Design the holder for two battery packs in the nose of a delivery robot, with the computer and the balance controller on it.

Datum: the robot's centre plane, the front face of an aluminium bulkhead, and the top of the floor plate, which ends 71 mm ahead of the bulkhead.

- Packs, 1.25 kg each, slide in from left and right. Each fills 14 to 146 mm from centre, 2.5 to 49.5 mm ahead, 8.5 to 104.5 mm up. The lower edges have 8 mm bevels, so a pack can't go in upside down. A sprung catch, 16 mm wide, rises 1.2 mm above the top at 123 to 129 mm from centre.
- Pack connectors: 24 × 50 mm plates facing outward, 4 mm from centre, with their middles 26 mm ahead and 72.5 mm up. Each has two screws on a diagonal, 14 mm apart across and 40 mm in height. Their leads go back through a 36 mm wide window in the bulkhead.
- Computer, 0.26 kg: 100 × 79 mm, centre 95 mm ahead, underside 58.5 mm up.
- Controller: 120 × 44 mm, centre 29 mm ahead, underside 115 mm up.
- Both boards have a screw hole at each corner, 4 mm in from both edges.

The outer shell leaves 143 mm each side at the packs and 145 mm ahead at the computer; below 36 mm up it slopes back, to 84 mm ahead at the floor plate. 100 a year.

Two keyed tunnels, a shelf and eight bosses would need a mould with long side cores. For 100 a year I print it in PA12 as one piece.

Each tunnel follows the pack's bevelled section with 0.4 mm of play and 2.1 mm walls. Two low runners along its floor take up the play underneath and hold the pack up to its catch, which snaps into a window in the roof. An 8 mm wall in the middle carries both connectors back to back, and a window behind it lets their leads out.

The computer sits ahead of the tunnels on a 2.5 mm shelf with an opening in its middle, propped by a 3 mm gusset at each side. The controller stands on 8 mm posts on the roof. Both boards use thread-forming screws straight into the nylon, which is enough for parts that are rarely removed.

Two ears screw to the bulkhead, and two feet with M4 inserts to the floor plate, so the packs' weight goes into metal at both.

The model, in CadQuery:

```python
"""Battery bay. x = 0 is the robot's centre plane, with +x to its left; the bulkhead's front face is at y = -70, with -y ahead, and the top of the floor plate at z = -72.5."""

import math

import cadquery as cq

SIDES = (1, -1)
WALL = 2.5
BAY_FRONT = -64
BELLY_Z = -78
CLEARANCE = {3: 3.4, 4: 4.5, 5: 5.5}
PILOT = 2.3


def corners(size, centre=(0, 0), margin=4):
    """The four screw holes of a board."""
    return [(centre[0] + s * (size[0] / 2 - margin), centre[1] + k * (size[1] / 2 - margin)) for s in SIDES for k in SIDES]


PLATE_T = 3
FLOOR_Z = BELLY_Z + WALL + PLATE_T
FRONT_WALL_Y = (BAY_FRONT - 6, BAY_FRONT)
PACK_Y = (-119.5, -72.5)
PACK_Z = (-64, 32)
BAY_HALF, BAY_WALL, PACK_PLAY, PACK_KEY = 136, 2.1, 0.4, 8
BAY_ROOF, PACK_MID = PACK_Z[1] + PACK_PLAY + BAY_WALL, sum(PACK_Y) / 2
BAY_WALL_SCREWS, BAY_FLOOR_SCREWS = [(s * 100, 43) for s in SIDES], [(s * 70, -130) for s in SIDES]
DOCK_SCREWS = [(7, 20), (-7, -20)]
MOTION_BOARD, MOTION_AT, MOTION_Z = (120, 44), (0, -99), 42.5
COMPUTER, COMPUTER_AT, COMPUTER_Z = (100, 79), (0, -165), -14


def box(x0, x1, y0, y1, z0, z1):
    return cq.Workplane("XY", origin=(x0, y0, z0)).box(x1 - x0, y1 - y0, z1 - z0, centered=False)


def cylinders(d, centres, start, end):
    return cq.Workplane("XY", origin=(0, 0, start)).pushPoints(centres).circle(d / 2).extrude(end - start)


def pack_space():
    """The bevelled lower corners keep out a pack that is upside down."""
    low, high = PACK_Z[0] - PACK_PLAY, PACK_Z[1] + PACK_PLAY
    half = PACK_Y[1] - PACK_MID + PACK_PLAY
    key = PACK_KEY + PACK_PLAY * (1 - math.tan(math.radians(22.5)))
    right = [(half - key, low), (half, low + key), (half, high)]
    points = right + [(-y, z) for y, z in reversed(right)]
    return (
        cq.Workplane("YZ", origin=(4, PACK_MID, 0))
        .polyline(points).close()
        .extrude(BAY_HALF - 4)
        .edges("|X and >Z").fillet(4 + PACK_PLAY)
    )


front, back, shelf = PACK_Y[0] - PACK_PLAY - BAY_WALL, FRONT_WALL_Y[0], COMPUTER_Z - 7
bay = box(-BAY_HALF, BAY_HALF, front, back, PACK_Z[0] - PACK_PLAY - BAY_WALL, BAY_ROOF)

for x, z in BAY_WALL_SCREWS:
    bay = bay.union(box(x - 10, x + 10, back - 4, back, BAY_ROOF - 4, z + 7).edges("|Y").fillet(3))
for x, y in BAY_FLOOR_SCREWS:
    foot = (
        cq.Workplane("YZ", origin=(x, 0, 0))
        .polyline([(y - 7, FLOOR_Z), (back, FLOOR_Z), (back, PACK_Z[0]), (front, FLOOR_Z + 10), (y - 7, FLOOR_Z + 10)])
        .close()
        .extrude(8, both=True)
    )
    bay = bay.union(foot)

# shelf for the computer
reach = COMPUTER_AT[1] - COMPUTER[1] / 2
window = box(-36, 36, reach + 12, front - 12, shelf - WALL, shelf).edges("|Z").fillet(6)
bay = bay.union(box(-52, 52, reach, front + 1, shelf - WALL, shelf).cut(window))
for side in SIDES:
    gusset = (
        cq.Workplane("YZ", origin=(side * 50.5, 0, 0))
        .polyline([(reach, shelf - 1), (reach, shelf - 4), (front + 1, shelf - 36), (front + 1, shelf - 1)])
        .close()
        .extrude(1.5, both=True)
    )
    bay = bay.union(gusset)
bay = bay.union(cylinders(7, corners(COMPUTER, COMPUTER_AT), shelf, COMPUTER_Z))
bay = bay.union(cylinders(7, corners(MOTION_BOARD, MOTION_AT), BAY_ROOF, MOTION_Z))

pack = pack_space()
bay = bay.cut(pack).cut(pack.mirror("YZ"))

# runners hold the packs up to their catches
for y in (PACK_MID - 11, PACK_MID + 11):
    runner = (
        cq.Workplane("XZ", origin=(0, y, 0))
        .polyline([
            (BAY_HALF, PACK_Z[0] - 1),
            (BAY_HALF - 6, PACK_Z[0]),
            (-BAY_HALF + 6, PACK_Z[0]),
            (-BAY_HALF, PACK_Z[0] - 1),
        ])
        .close()
        .extrude(2, both=True)
    )
    bay = bay.union(runner)

# the docks' leads leave here
bay = bay.cut(box(-18, 18, back - 10, back, -16, 24).edges("|Y").fillet(4))

# the packs' latches catch here
latches = (
    cq.Workplane("XY", origin=(0, PACK_MID, PACK_Z[1]))
    .pushPoints([(s * 125.8, 0) for s in SIDES])
    .rect(7.6, 18)
    .extrude(BAY_ROOF - PACK_Z[1])
)
bay = bay.cut(latches)

bay = bay.cut(cq.Workplane("XZ", origin=(0, back, 0)).pushPoints(BAY_WALL_SCREWS).circle(CLEARANCE[4] / 2).extrude(4))
bay = bay.cut(cylinders(5, BAY_FLOOR_SCREWS, FLOOR_Z, FLOOR_Z + 8))  # for M4 inserts
bay = bay.cut(cylinders(PILOT, corners(COMPUTER, COMPUTER_AT), shelf - WALL, COMPUTER_Z))
bay = bay.cut(cylinders(PILOT, corners(MOTION_BOARD, MOTION_AT), PACK_Z[1] + 1.5, MOTION_Z))
dock_holes = (
    cq.Workplane("YZ", origin=(0, PACK_MID, 0))
    .pushPoints([(s * y, z) for s in SIDES for y, z in DOCK_SCREWS])
    .circle(PILOT / 2)
    .extrude(4, both=True)
)
bay = bay.cut(dock_holes)

result = bay
```
